On the rear lift line, a mitre gearbox drives a screw jack some way off, and we need the shaft between them. The two units' 16 mm shaft ends face each other on one axis, 186 mm apart. At each end sits a bought jaw coupling, size 19: hubs 17 mm long with a 16 mm bore, keyed for DIN 6885 A 5 x 5 x 14. The coupling needs 16 mm between shaft ends for its spider.

The line turns at up to 750 rpm in both directions. Normal torque is under 2 N m, but a jammed jack can draw 10 N m. There is no bearing in between. The shaft has to drop in from above with both neighbours already bolted down. It runs dry, under a cover. We build 200 carts a year, one shaft in each.

Two spider gaps of 16 mm come off the 186 mm, so the shaft is 154 mm long and ends flush with its hubs' inner faces. It then lowers between the fixed units with its own hubs on, once the neighbours' hubs, their set screws slack, are slid 15 mm back on their shafts. With all hubs in place the jaws overlap by 12 mm at each end.

The coupling's bore sets the diameter at 16 mm, which is ample. Even on the 13 mm core beside a keyseat, 10 N m gives 16 x 10,000 / (π x 13³) = 23 MPa. The key is loaded harder: 10 N m at 8 mm radius is 1.25 kN, on 9 x 3 mm of straight flank 46 MPa in the shaft, and 69 MPa in the hub, where the key stands only 2 mm high. C45 bears that without heat treatment, and the hub's aluminium yields only well above it.

With no bearing seats and no shoulders, bright bar can keep its drawn surface. The ends are faced and chamfered 0.5 mm so the hubs start easily. Two closed keyseats, 5 x 14 mm and 3 mm deep, are milled with their centres 8.5 mm from the ends, in the middle of each hub. Both lie on the same side, so one clamping does. Blackening protects it enough under a cover.

CAD program (build123d, mm):

```python
"""Cross shaft."""

from build123d import *

LEAD_IN = 0.5
KEY_W = 5
KEY_L = 14
KEY_DEPTH = 3
GEARBOX_END = 77
LINE_D = 16
HUB_L = 17
LINE_L = 2 * GEARBOX_END
length = LINE_L

with BuildPart() as part:
    Cylinder(LINE_D / 2, length, rotation=(0, 90, 0))
    chamfer(part.edges().filter_by(GeomType.CIRCLE), LEAD_IN)
    with BuildSketch(Plane.XY.offset(LINE_D / 2 - KEY_DEPTH)):
        with GridLocations(length - HUB_L, 0, 2, 1):
            SlotOverall(KEY_L, KEY_W)
    extrude(amount=KEY_DEPTH, mode=Mode.SUBTRACT)

result = part.part
```
